Liquid in a composting toilet dries on a plastic tank floor that is warmed from below. This part lies between the floor and a 270 W stick-on foil heater, 320 × 460 mm, and evens out the heat. It is bonded to the floor by a soft sheet. From the heater's centre, where it has a window 44 mm wide and 26 mm front to rear, a thermostat needs two M3 studs 13 mm either side. A terminal block needs two more, 28 mm either side and 270 mm to the rear, and the mains earth an M4 stud beside it, 100 mm to the right. Support posts stand 160 mm in front and 250 mm to the rear, with 371 mm clear between left and right. The space is dry and reaches about 65 °C. We make 3,000 a year.

Heat has to run sideways in a thin plate and the plate must be earthed, so I take aluminium, 5052-H32, 2 mm thick.

It measures 340 × 560 mm with 15 mm corners. That passes between the posts with about 15 mm a side and gives the heater a 10 mm margin at the front and sides. At the rear it runs 90 mm past the heater, so the terminal block and earth stud sit on metal beyond the heated area. Over the whole plate, 270 W comes to 0.14 W per cm².

The outline is laser cut, which needs no tool. Four 3 mm holes and one 4 mm hole are drilled for press-in studs. The plate stays flat, since one face takes the bond sheet and the other the heater.

CAD program (FreeCAD, mm):

```python
"""Heat spreader.

Origin 360 mm in front of the heater's centre, on the underside, which takes the heater; x points right, y to the rear, z up to the tank floor.
"""

import FreeCAD as App
import Part
from FreeCAD import Vector

SPREADER_SIZE = (340, 560)
SPREADER_Y = 400
SPREADER_T = 2
SPREADER_R = 15
HEATER_Y = 360
THERMOSTAT, BLOCK, EARTH = (0, HEATER_Y), (0, 630), (100, 630)  # the thermostat sits at the hottest place
STUDS = [(THERMOSTAT[0] + s * 13, THERMOSTAT[1]) for s in (-1, 1)] + [(BLOCK[0] + s * 28, BLOCK[1]) for s in (-1, 1)]


width, depth = SPREADER_SIZE
plate = Part.makeBox(width, depth, SPREADER_T, Vector(-width / 2, SPREADER_Y - depth / 2, 0))
corners = [e for e in plate.Edges if abs(e.tangentAt(e.FirstParameter).z) > 0.99]
plate = plate.makeFillet(SPREADER_R, corners)

holes = [Part.makeCylinder(3 / 2, SPREADER_T + 2, Vector(x, y, -1)) for x, y in STUDS]
holes.append(Part.makeCylinder(4 / 2, SPREADER_T + 2, Vector(EARTH[0], EARTH[1], -1)))

result = plate.cut(holes)
Part.show(result)
```
